This rod carries the push of an electric cylinder from its piston to the tool end. Zero is the piston's front face.

- Piston: M18 x 1 internal thread, up to 8 mm deep for you.
- Inside: the drive screw, 12 mm, with a 13.7 mm bush near its tip, reaches to +83 when the rod is fully back.
- Front: a tool end with an M16 x 1 stud, 10 long.
- Bearing: a PTFE-lined bush, 20 mm bore, with a wiper ahead of it. At full stroke the bush starts at +6. Fully back, the wiper ends at +97; the joint to the tool end must not go under it in normal running.

A jam gives 2,300 N, push or pull. Both threads are tightened to 20 N m. Indoor air, some dust, up to 100 mm/s. Make 500 a year.

The rod is a tube because the screw runs inside it. I turn it from drawn C45 tube, grind it and hard chrome it to a finished 19.95 mm, as lining and wiper need a smooth surface that doesn't rust.

The bore is 14 mm, just over the 13.7 mm bush. The body is 97 mm long from its shoulder, so the front joint stops at the wiper's edge. The rear thread is M18 x 1 with a relief of 16.6 mm. That is the thinnest section: π/4 x (16.6² - 14²) = 62 mm², or 37 MPa in a jam. Tightening stresses it more, with about 6.5 kN or 105 MPa.

The front is tapped M16 x 1, 12 mm deep. Two flats for a thin 17 mm spanner, less than 5 mm thick, lie from +1 to +6, behind the bush through the whole stroke, and leave 1.5 mm of wall. Any overtravel brings their front edge into the bush, which I accept.

The model, in OpenSCAD:

```openscad
// Thrust rod. z = 0 is the rear end of its M18 thread, 8 behind the piston's front face; z points to the tool end.

$fn = 96;

EDGE = 0.3;  // broken edges
FINE_PITCH = 1;  // both of the rod's threads
RELIEF_W = 1.5;  // run-out groove of a fine thread
RELIEF_DEPTH = 0.7;
NOSE_THREAD = 18;
ROD_D = 20;
ROD_PLAY = 0.05;
ROD_L = 105;
ROD_BORE = 14;
ROD_THREAD_L = 8;
END_THREAD = 16;
END_TAP = 12;
ROD_FLAT_Z = 9;  // flats beside the piston, which stay behind the bush through the stroke
ROD_FLAT_L = 5;
END_AF = 17;

// What is milled from a round piece to leave two flats from that height up.
module spanner_flats(across, z, length) {
    for (side = [-1, 1])
        translate([-across / 2, side * across - across / 2, z])
            cube([across, across, length]);
}

d = ROD_D - ROD_PLAY;
tap_d = END_THREAD - FINE_PITCH;

difference() {
    rotate_extrude()
        polygon([
            // outside, from the rear end up
            [NOSE_THREAD / 2 - RELIEF_DEPTH, 0],
            [NOSE_THREAD / 2, RELIEF_DEPTH],
            [NOSE_THREAD / 2, ROD_THREAD_L - RELIEF_W],
            [NOSE_THREAD / 2 - RELIEF_DEPTH, ROD_THREAD_L - RELIEF_W],
            [NOSE_THREAD / 2 - RELIEF_DEPTH, ROD_THREAD_L],
            [d / 2, ROD_THREAD_L],
            [d / 2, ROD_L - EDGE],
            [d / 2 - EDGE, ROD_L],
            // end thread and bore, from the tool end down
            [END_THREAD / 2 + EDGE, ROD_L],
            [END_THREAD / 2, ROD_L - EDGE],
            [END_THREAD / 2, ROD_L - END_TAP],
            [tap_d / 2, ROD_L - END_TAP],
            [tap_d / 2, ROD_L - END_TAP - 2 * FINE_PITCH],
            [ROD_BORE / 2, ROD_L - END_TAP - 2 * FINE_PITCH],
            [ROD_BORE / 2, EDGE],
            [ROD_BORE / 2 + EDGE, 0]
        ]);
    spanner_flats(END_AF, ROD_FLAT_Z, ROD_FLAT_L);
}
```
